- Takes the screws of one hinge leaf under the plastic hood of a demolition robot.
- The hood's skin is 4.2 mm ASA, domed to a radius of about 2 m. The leaf lies on top and is 3 mm thick.
- Datum: the middle of the leaf's screws, 18 mm from the skin's edge.
- Two M6 x 16 screws, 30 mm apart along that edge, each pulling up to 9 kN.
- Nobody can hold a nut underneath once the hood is on.
- Vibration from a breaker; rain and dust.
- 800 a year.

A loose M6 nut bears on a ring 8.9 mm across, round the skin's 6.6 mm hole. It would press 9 kN on about 28 mm² of plastic, or 320 MPa, and sink into it. One plate for both screws spreads the load. At 22 x 50 mm it has about 1,010 mm² of face, so 18 kN comes to 18 MPa, which ASA can bear.

It is laser-cut from 6 mm S235 and tapped M6 at ±15 mm. The thickness gives a full diameter of thread, and the screws still come through by more than 2 mm. With both threads in one piece, the plate can't turn. It is bonded to the skin beforehand, so the screws go in from above alone.

The plate stays flat: over 50 mm the dome departs from it by only 0.16 mm, which the adhesive fills. Corners are rounded to 6 mm so that they don't start cracks in the plastic.

The model, in CadQuery:

```python
"""Nut plate."""

import cadquery as cq

HINGE_SCREW = (19, 15)
NUT_PLATE = (22, 50, 6)  # under each leaf; it spreads the screws' grip over the plastic
SIDES = (1, -1)


wide, long, thick = NUT_PLATE
plate = (
    cq.Workplane("XY")
    .box(wide, long, thick, centered=(True, True, False))
    .translate((0, 0, -thick))
    .edges("|Z")
    .fillet(6)
)
holes = (
    cq.Workplane("XY")
    .pushPoints([(0, s * HINGE_SCREW[1]) for s in SIDES])
    .circle(6 / 2)
    .extrude(-thick)
)

result = plate.cut(holes)
```
